- Carries a single-board computer across a robot's body, and anchors a load carrier through the body's sides.
- Datum: the tray's underside, midway along and across the body.
- Side walls: inner faces x ±74. M3 screws enter from outside at z 19.5: two a side for the tray at y ±21, two for the carrier at y ±8.
- Computer: 85 x 56 board centred on the datum; M2.5 holes 58 x 49 apart, centred at x 10. Its memory card sticks out to x 45 underneath and is pulled toward +x by hand. The board needs air from below.
- Below: plugs up to 0.6 above the datum begin at y 33. Others, beyond y ±34, are fitted from above after the tray.
- It slides in from the front over a wall 1 mm below the datum and, just behind it, a tab on each side wall 0.5 mm below the datum. Deck at z 27.5. Under it the side walls' top flanges reach in to x ±60.5: underside at z 26, bends from z 24.5 up, and 6.3 mm nuts at x ±68 that hang down to z 24.5.
- Load: 5 kg on the carrier.
- 500 a year, dry.

A plain channel does everything here: a flat floor between two upright sides that lie against the walls. It is 1.5 mm galvanised steel, laser-cut with two folds, and needs no paint inside the body.

The length is 62 mm. That ends it 2 mm short of the tall plugs and leaves the rows at both edges open to the fingers. Nothing of it reaches below its flat underside, so it passes over the front wall and, by 0.5 mm, over the tabs behind it.

The sides are 24.5 mm high, 3 mm under the deck and 1.5 mm under the walls' flanges. They end where the bends of those flanges begin, so they can't be higher. Each has four 4.2 mm holes for clinch nuts, since the screws come from outside where no hand can hold a nut. The carrier's four share 49 N, about 12 N each.

Four more 4.2 mm holes take standoffs for the computer. A 36 x 30 window under the board lets air in. A second one, 30 x 26, lies at the end of the memory card, so that a finger and thumb can grip it. The card has 27 mm to the side, enough to draw it out.

The model, in CadQuery:

```python
"""Computer tray. ."""

import cadquery as cq

SHEET = 1.5
CORNER_R = 2
CLINCH_HOLE = 4.2  # self-clinching nuts and standoffs, M2.5 and M3
BODY_W = 151
SIDE_HOLE_Z = 68.5
TRAY_SCREW_Y = 21
SPARE_HOLE_Y = 8
TRAY_Z = 49
TRAY_L = 62
TRAY_H = 24.5
TRAY_WINDOW = (36, 30)
CARD_WINDOW = (30, 26)  # a finger and thumb reach the memory card
CARD_WINDOW_X = 51
PI_HOLES = (58, 49)
PI_HOLES_X = 10
HALF_W = BODY_W / 2
INNER_W = HALF_W - SHEET


def trough(width, height, radius):
    """A block as long as the tray, standing on z = 0, with its two lower long edges rounded."""
    return (
        cq.Workplane("XY")
        .box(width, TRAY_L, height, centered=(True, True, False))
        .edges("|Y and <Z")
        .fillet(radius)
    )


def window(size, x):
    """A rounded opening through the floor."""
    return cq.Workplane("XY").center(x, 0).rect(*size).extrude(SHEET).edges("|Z").fillet(5)


tray = trough(2 * INNER_W, TRAY_H, 2 * SHEET).cut(
    trough(2 * (INNER_W - SHEET), TRAY_H - SHEET, SHEET).translate((0, 0, SHEET))
)
tray = tray.faces(">Z").edges("|X").fillet(CORNER_R)

pi_holes = (
    cq.Workplane("XY")
    .center(PI_HOLES_X, 0)
    .rarray(*PI_HOLES, 2, 2)
    .circle(CLINCH_HOLE / 2)
    .extrude(SHEET)
)
side_holes = (
    cq.Workplane("YZ")
    .pushPoints([(side * y, SIDE_HOLE_Z - TRAY_Z) for side in (-1, 1) for y in (TRAY_SCREW_Y, SPARE_HOLE_Y)])
    .circle(CLINCH_HOLE / 2)
    .extrude(INNER_W, both=True)
)

result = (
    tray.cut(pi_holes)
    .cut(window(TRAY_WINDOW, PI_HOLES_X))  # air for the computer
    .cut(window(CARD_WINDOW, CARD_WINDOW_X))
    .cut(side_holes)
)
```
